An encoder rides on the end of a motor shaft in its own small bearings. Something must keep its body from turning, yet let it follow the shaft.
- Encoder body: a flat boss 36 mm across with three M3 threads on a 29 mm circle, at 30°, 150° and 270°.
- Motor: two M3 threads at (±38, 0) from the shaft's axis, in bosses 7 mm across. Their faces look at the encoder, and its boss ends above them by this part's thickness.
- The encoder's 12 mm hub turns in the middle.
- Movement: the shaft end shifts about 0.13 mm lengthwise with heat, and runs out slightly.
- Stiffness: the body's inertia is 4.9e-5 kg m², and its resonance in turning must be above 800 Hz.
- 95 °C, for the motor's life; no rust.
- 12,000 pieces a year.

The part must be stiff in turning and soft lengthwise, which a thin flat sheet can do. I stamp it from 0.3 mm hard stainless strip, 301, holes and outline in one stroke.

A ring, 19 mm inside and 37 outside, is screwed under the boss and clears the hub by 3.5 mm. Two ears 7 mm wide reach the threads at ±38 mm. Two stubs on the ring are joined to the ears only by two curved arms, 2.5 mm wide at 31 mm radius, each over 40° from the middle of the stub to that of the ear. When the body tries to turn, it pulls or pushes the arms along their length, where they are stiff. When the shaft shifts, they bend through their 0.3 mm thickness and give.

I estimate 1700 N m/rad, and √(1700 / 4.9e-5) / 2π = 940 Hz. This is to be tested. Sideways the spring hardly gives: along the arms it has 1700 / 0.031² = 1.8e6 N/m, so each 0.01 mm that the shaft's end runs off centre puts about 18 N on the encoder's bearings. Ball bearings for a 12 mm hub carry that. Inner corners have 1 mm radii against fatigue. The holes are 3.4 mm, so the encoder can settle before the screws are tightened.

CAD program (FreeCAD, mm):

```python
"""Encoder leaf spring. Two curved arms hold the encoder's body against turning (1700 N m/rad, which puts its resonance at 940 Hz), and give lengthwise to the shaft's growth."""

import math
import FreeCAD as App
import Part
from FreeCAD import Vector

CLEAR = {3: 3.4, 4: 4.5, 5: 5.5, 8: 9}
LEAF_T, LEAF_RING, LEAF_SPAN, LEAF_SCREW_PCD = 0.3, (19, 37), 76, 29
LEAF_ARM_R, LEAF_ARM_W, LEAF_SWEEP, LEAF_STUB_W, LEAF_EAR_W = 31, 2.5, 40, 6, 7


def polar(radius, angle):
    return Vector(radius * math.cos(math.radians(angle)), radius * math.sin(math.radians(angle)), 0)


def crossing(radius, offset, angle=0):
    """Where a circle about the origin meets a line that runs at the angle, offset to its left."""
    return polar(radius, angle + math.degrees(math.asin(offset / radius)))


LEAF_EARS = [Vector(LEAF_SPAN / 2, 0, 0), Vector(-LEAF_SPAN / 2, 0, 0)]
LEAF_HOLES = [polar(LEAF_SCREW_PCD / 2, 270 + 120 * k) for k in range(3)]

inside, outside = LEAF_ARM_R - LEAF_ARM_W / 2, LEAF_ARM_R + LEAF_ARM_W / 2
ring, stub, ear = LEAF_RING[1] / 2, LEAF_STUB_W / 2, LEAF_EAR_W / 2

# Half of the outline: out along the stub, round the arm and the ear, back to the ring
stub_root = crossing(ring, -stub, -LEAF_SWEEP)
stub_tip = crossing(outside, -stub, -LEAF_SWEEP)
ear_root = crossing(outside, -ear)
ear_low = Vector(LEAF_SPAN / 2, -ear, 0)
ear_high = Vector(LEAF_SPAN / 2, ear, 0)
ear_corner = crossing(inside, ear)
arm_root = crossing(inside, stub, -LEAF_SWEEP)
ring_start = crossing(ring, stub, -LEAF_SWEEP)
half = [
    Part.LineSegment(stub_root, stub_tip).toShape(),
    Part.Arc(stub_tip, polar(outside, -LEAF_SWEEP / 2), ear_root).toShape(),
    Part.LineSegment(ear_root, ear_low).toShape(),
    Part.Arc(ear_low, Vector(LEAF_SPAN / 2 + ear, 0, 0), ear_high).toShape(),
    Part.LineSegment(ear_high, ear_corner).toShape(),
    Part.Arc(ear_corner, polar(inside, -LEAF_SWEEP / 2), arm_root).toShape(),
    Part.LineSegment(arm_root, ring_start).toShape(),
    Part.Arc(ring_start, polar(ring, 90 - LEAF_SWEEP), stub_root * -1).toShape(),
]
other_half = [e.rotated(Vector(0, 0, 0), Vector(0, 0, 1), 180) for e in half]
outline = Part.Wire(half + other_half)
leaf = Part.Face(outline).extrude(Vector(0, 0, LEAF_T))

# All upright corners but the tangent ones at the ears' ends
corners = [
    e for e in leaf.Edges
    if e.BoundBox.ZLength > LEAF_T / 2
    and abs(e.CenterOfMass.x) < LEAF_SPAN / 2 - 1
    and abs(e.CenterOfMass.y) > 1
]
leaf = leaf.makeFillet(1, corners)

leaf = leaf.cut(Part.makeCylinder(LEAF_RING[0] / 2, LEAF_T + 2, Vector(0, 0, -1)))
for p in LEAF_HOLES + LEAF_EARS:
    leaf = leaf.cut(Part.makeCylinder(CLEAR[3] / 2, LEAF_T + 2, p - Vector(0, 0, 1)))

result = leaf
Part.show(result)
```
